- Front of a spray lance. Screwed home it sends all water through the orifice; one turn back it opens a low-pressure path.
- Positions run forward from the rear end of the fixed stem.
- Stem: M16 x 1.5 thread from 33 to 42, a 13.6 mm neck behind it, a 10 mm nose with an O-ring at 51.6 to 54, then a cone that is 4 mm wide at 63.5 and must be sealed there.
- The cap must stop after one turn and never come off.
- Rear hand sleeve: 22 mm bore, gripping from 39 to 50; it must not slip.
- Front hand sleeve: turns freely on a 22 mm round, kept by a 3 mm cross pin at 59.5, 10.9 mm off the axis. Friction must hold it where it is set.
- Spring blade: on the front face at 72, with two M3 screws 14 mm apart.
- Up to 13.8 MPa on the 10 mm nose: 1.1 kN. 50,000 a year.

Nearly every surface here is round and coaxial and has to seal, screw or turn, so the cap is turned from 26 mm brass bar, C360. Pin and screw holes follow in a jig.

Inside, an M16 thread leads to a 10.05 mm bore for the stem's O-ring and ends at a 4 mm hole, whose edge seals on the cone. One turn moves the cap 1.5 mm forward. The bore's lead-in then ends at 51.3, still behind the O-ring's groove at 51.6, so the seal holds in both positions.

The stop is a 3 mm cross hole at 30 for two pins that reach in behind the stem's thread. Their front edge at 31.5 meets the thread's end at 33 after exactly one turn.

Outside, the 22 mm round is knurled from 40 to 49 for the rear sleeve. A groove at 52 takes an O-ring that brakes the front sleeve, and a 3.4 mm wide groove lets that sleeve's pin run round while it holds the sleeve on.

The model, in CadQuery:

```python
"""Nozzle cap."""

import math
import cadquery as cq

SIDES = (-1, 1)
PRESS = 0.02  # holes for pins and bearings are so much under size
LEAD, LEAD_ANGLE = 0.8, 30  # lead-in at the mouth of each bore that a seal enters


def tan(degrees):
    return math.tan(math.radians(degrees))


def ring(*corners):
    """A section of (diameter, z) corners, revolved about z."""
    return (
        cq.Workplane("XZ")
        .polyline([(d / 2, z) for d, z in corners])
        .close()
        .revolve(360, (0, 0, 0), (0, 1, 0))
    )


def groove(d, root, start, width):
    return [(d, start), (root, start), (root, start + width), (d, start + width)]


NOZZLE_PIN = 30
CAP_MOUTH = 26
CAP_FACE = 72
FAN_GROOVE = (19.4, 52, 2.4)
FAN_PIN = (10.9, 59.5)
BLADE_TAP, BLADE_DRILL = 6.5, 7.3

cap = ring(
    (0, CAP_MOUTH),
    (24, CAP_MOUTH),
    (25, CAP_MOUTH + 0.5),
    (25, 35),
    (22, 36.5),
    *groove(22, *FAN_GROOVE),
    *groove(22, 18.6, FAN_PIN[1] - 1.7, 3.4),
    (22, CAP_FACE - 1),
    (20, CAP_FACE),
    (0, CAP_FACE),
)

# bores as (diameter, mouth, end); the 16 is tapped, pitch 1.5
for d, mouth, end in [
    (16.5, CAP_MOUTH, 34),
    (14.5, CAP_MOUTH, 49),
    (16, CAP_MOUTH, 46.5),
    (10.05, CAP_MOUTH, 63.5),
    (4, CAP_FACE, 63),
]:
    cap = cap.cut(cq.Workplane("XY", origin=(0, 0, mouth)).circle(d / 2).extrude(end - mouth))

# lead-in to the 10.05 bore
cap = cap.cut(ring((0, 49), (10.05 + 2 * LEAD * tan(LEAD_ANGLE), 49), (10.05, 49 + LEAD), (0, 49 + LEAD)))

# stop pins, one hole across both walls
cap = cap.cut(
    cq.Workplane("YZ", origin=(0, 0, NOZZLE_PIN)).circle((3 - PRESS) / 2).extrude(15, both=True)
)

# blade screws: tapped 3, drilled 2.5 to a drill's point
blade_screw = ring(
    (0, 0),
    (3, 0),
    (3, -BLADE_TAP),
    (2.5, -BLADE_TAP),
    (2.5, -BLADE_DRILL),
    (0, -BLADE_DRILL - 0.3 * 2.5),
)
for s in SIDES:
    cap = cap.cut(blade_screw.translate((0, s * 7, CAP_FACE)))

result = cap
```
